The staple pusher ends in a bare steel finger that the user's thumb works at every reload, often with wet or gloved hands. Give it a comfortable, grippy cover that never comes off.

The finger is a strip 6.2 mm wide and 0.8 mm thick. Measured from the front face of the pusher's end plate, it runs back level for 3.1 mm, then curves upward with a 6 mm inside radius and leans back 20 degrees from upright. Its tip is 12 mm behind the datum and 12.7 mm above the level run. The end plate itself is 0.8 mm thick and must stay bare, because it seats against the magazine. The thumb pushes forward, and also tips the finger to free two barbs held down by a 4 N leaf. Outdoors; 100,000 a year.

A separate slip-on cap would work loose under a thumb that pulls as well as pushes. I mould soft thermoplastic elastomer straight over the steel. It closes round the finger's tip and follows the bend, but that doesn't lock it: the elastomer doesn't bond to steel without a primer, and a soft sleeve can flex round the bend and slide off over the tip. So a 3 mm plug, moulded in one with the cover, runs through the finger and joins the cover's front and back. To come off, the cover would have to shear the plug at both faces of the steel.

The plug needs a hole in the finger, which I ask of the designer of the pusher's steel part: 3 mm in diameter, midway across the width, its centre 4 mm below the tip, measured along the finger. It leaves 3.2 mm of the 6.2 mm width, about half. But a push at the tip has only 4 mm of leverage there, against 12.7 mm at the level run, so the finger is still weakest at its bend.

The cover is 1.1 mm thick on every side, enough for the material to fill the mould round the insert, and makes the finger 8.4 mm wide and 3 mm thick. That widens the thumb's contact without making the pusher bulky. The free edges are rounded 1 mm.

It stops 0.8 mm behind the end plate's rear face, so no soft material gets between plate and magazine, and the mould can shut on bare steel there. The mould parts down the middle of the finger and needs no slide.

The part in OpenSCAD (millimetres):

```openscad
/*
Pusher cap.

x points forward and z up. The front face of the pusher's end plate lies at x = -32.2,
the top of the finger's level run at z = 7.6, and the middle of its width at y = 0.
*/

$fn = 96;
eps = 0.01;

MAG_T = 0.8;
SADDLE_X = [-32, 12];
PUSHER_X = SADDLE_X[0] - 0.2;
PUSHER_HALF = 3.1;
CAP_T = 1.1;
FINGER = [[PUSHER_X, 7.6], [-39.5, 7.6, 6], [-44.2, 20.3]];
HOLE_D = 3;
HOLE_DROP = 4;  // the finger's hole for the plug, and its centre's distance below the tip
ROUND = 1;

knee = FINGER[1];
tip = FINGER[2];
r = knee[2];
way = heading(knee, tip);
setback = r * tan((180 - way) / 2);  // from the knee to either end of the bend
bend = [knee[0] + setback, knee[1] + r];  // centre of the bend
start = 270;
end = way + 90;

// The point that lies so far along a direction from another, and so far to its left.
function off(point, angle, along, left = 0) = [
    point[0] + along * cos(angle) - left * sin(angle),
    point[1] + along * sin(angle) + left * cos(angle)
];

function heading(p, q) = atan2(q[1] - p[1], q[0] - p[0]);

function arc(radius, from, to, steps = 24) =
    [for (i = [0:steps]) off(bend, from + (to - from) * i / steps, radius)];

// The modules below draw the side view in x and y, with the width along z.

// The finger lever from x to its tip.
module finger(x, half) {
    outer = r + MAG_T;
    linear_extrude(2 * half, center = true)
        polygon(concat(
            [[x, bend[1] - r]],
            arc(r, start, end),
            [tip, off(tip, way, 0, MAG_T)],
            arc(outer, end, start),
            [[x, bend[1] - outer]]
        ));
}

module cap_body() {
    inner = r - CAP_T;
    outer = r + MAG_T + CAP_T;
    half = PUSHER_HALF + CAP_T;
    root = PUSHER_X - 1.6 - bend[0];
    rise = norm([tip[0] - knee[0], tip[1] - knee[1]]) - setback + CAP_T - ROUND;

    module section()
        translate([inner, -half])
            offset(r = ROUND) offset(delta = -ROUND)
                square([outer - inner, 2 * half]);

    // the sides and the tip are rounded, the root stays sharp
    translate(bend) {
        rotate(start)
            translate([0, root, 0])
                rotate([90, 0, 0])
                    linear_extrude(root + eps) section();

        rotate(end) {
            rotate_extrude(angle = start - end) section();

            hull() {
                translate([0, eps, 0])
                    rotate([90, 0, 0])
                        linear_extrude(rise + eps) section();
                for (x = [inner + ROUND, outer - ROUND], z = [-1, 1] * (half - ROUND))
                    translate([x, -rise, z])
                        sphere(ROUND);
            }
        }
    }
}

// The hole through the finger, a little longer than the steel is thick.
module hole() {
    translate(off(tip, way, -HOLE_DROP))
        rotate([0, 90, way + 90])
            cylinder(d = HOLE_D, h = 4 * MAG_T, center = true);
}

// the cover fills the finger's hole with a plug, which locks it on
module cap() {
    rotate([90, 0, 0])
        difference() {
            cap_body();
            difference() {
                finger(PUSHER_X, PUSHER_HALF);
                hole();
            }
        }
}

cap();
```
